This plate closes the arm roots of a small quadcopter from above and carries the video transmitter behind them. Positions are from the centre of the controller stack, x right, y forward.

- M3 screws come from below at (±18.2, ±8.8) and on a 30.5 mm square about the centre. They must find their thread in this plate, as boards leave no room for a spanner.
- M3 screws pass through at (±14.3, ±26.5), (±9.4, −74) and on a 20 mm square about the centre.
- The transmitter is centred at (0, −51): 20 and 25.5 mm squares for M2, 30.5 mm for M3.
- Wires rise through 10 mm at the centre; the camera lead comes from the nose and needs a way 12 mm wide.
- A rear arm pries at its root with 2.1 N m.
- Chafed wires must not short through it. Outdoor use, low price.
- 500 a year.

The plate must be flat, cheap and non-conducting, with many holes in exact places. Phenolic laminate routed from sheet gives that without tooling.

It is 2 mm thick, the shank length of an M3 press nut. Eight 4.2 mm holes take such nuts at the root and stack screws; the other M3 holes are 3.2 mm.

Over the roots the plate is 49 mm wide, so that it covers both screws of each root and they share the prying moment. Behind, it narrows to 30 mm and widens again into ears round the transmitter's rear M3 holes, leaving 1.5 mm of wall.

The transmitter patterns crowd each other: between the 25.5 and 30.5 mm holes only 0.8 mm remains. I accept this, since one pattern is used at a time.

A notch 14.4 mm wide, open at the nose, passes the camera lead. The upper outer edge is broken by 0.3 mm.

The part in FreeCAD (millimetres):

```python
"""Clamp plate. Over the arm roots; it runs aft and carries the video transmitter."""

import math

import FreeCAD as App
import Part
from FreeCAD import Vector

M2_CLEAR = 2.2
M3_CLEAR = 3.2
NUT_HOLE_D = 4.2
CLAMP_T = 2
EDGE_BREAK = 0.3
MID_POST, TAIL_POST = (14.3, 26.5), (9.4, -74)
ROOT_BOLT = (18.2, 8.8)
STACK_LARGE, STACK_SMALL = 30.5, 20  # standard flight controller patterns, M3
VTX_Y, VTX_M2_PATTERNS = -51, (20, 25.5)  # standard video transmitter patterns, M2, and STACK_LARGE in M3
WIRE_HOLE_D = 10
BELLY = [(24.6, -14, 15), (24.6, 17, 12)]  # the wide part over the arm roots
CLAMP_NOTCH = [(10, 31, 3), (7.2, 24, 5), (7.2, 11.5, 4.5)]  # for the camera's lead
CLAMP_CORNERS = [(3, -74.5, 3), (6, -78.3, 3), (13, -78.3, 4), (14, -72, 4), (19.5, -66.5, 3), (15, -61, 5), (15, -46, 20), (18.2, -36.5, 20), (19.6, -27, 20),
                 *BELLY, (18.3, 31, 4), *CLAMP_NOTCH]
CLAMP_WINDOW = [(2.7, -58, 2), (5.7, -53, 2), (5.7, -45.5, 2)]


def outline(corners):
    """A polygon whose corners (x, y, radius) are rounded."""
    points = [Vector(x, y, 0) for x, y, radius in corners]
    arcs = []
    for i, (x, y, radius) in enumerate(corners):
        corner = points[i]
        to_last = (points[i - 1] - corner).normalize()
        to_next = (points[(i + 1) % len(points)] - corner).normalize()
        half_angle = to_last.getAngle(to_next) / 2
        setback = radius / math.tan(half_angle)
        middle = (to_last + to_next).normalize() * (radius / math.sin(half_angle) - radius)
        arcs.append((corner + to_last * setback, corner + middle, corner + to_next * setback))
    edges = []
    for i, (start, middle, end) in enumerate(arcs):
        edges.append(Part.Arc(start, middle, end).toShape())
        edges.append(Part.LineSegment(end, arcs[(i + 1) % len(arcs)][0]).toShape())
    return Part.Face(Part.Wire(edges))


def mirrored(corners):
    return [(-x, *rest) for x, *rest in corners]


def symmetric(half):
    """The whole outline from its right half."""
    return outline(half + mirrored([c for c in reversed(half) if c[0]]))


def pair(point):
    return [point, *mirrored([point])]


def four(point):
    return pair(point) + pair((point[0], -point[1]))


def square(side, y=0):
    return [(dx, y + dy) for dx, dy in four((side / 2, side / 2))]


def rim(part, *ends):
    """The outer edges of the lower (0) and upper (-1) face."""
    faces = sorted(part.Faces, key=lambda f: f.CenterOfMass.z)
    return [edge for end in ends for edge in faces[end].OuterWire.Edges]


def holes(points, diameter):
    return [Part.makeCylinder(diameter / 2, CLAMP_T, Vector(x, y, 0)) for x, y in points]


POSTS = four(MID_POST) + pair(TAIL_POST)

plate = symmetric(CLAMP_CORNERS).extrude(Vector(0, 0, CLAMP_T))
plate = plate.makeChamfer(EDGE_BREAK, rim(plate, -1))
plate = plate.cut([
    symmetric(CLAMP_WINDOW).extrude(Vector(0, 0, CLAMP_T)),
    *holes([(0, 0)], WIRE_HOLE_D),
    *holes(POSTS + square(STACK_SMALL) + square(STACK_LARGE, VTX_Y), M3_CLEAR),
    *holes(four(ROOT_BOLT) + square(STACK_LARGE), NUT_HOLE_D),
    *holes([p for side in VTX_M2_PATTERNS for p in square(side, VTX_Y)], M2_CLEAR),
])

result = plate
Part.show(result)
```
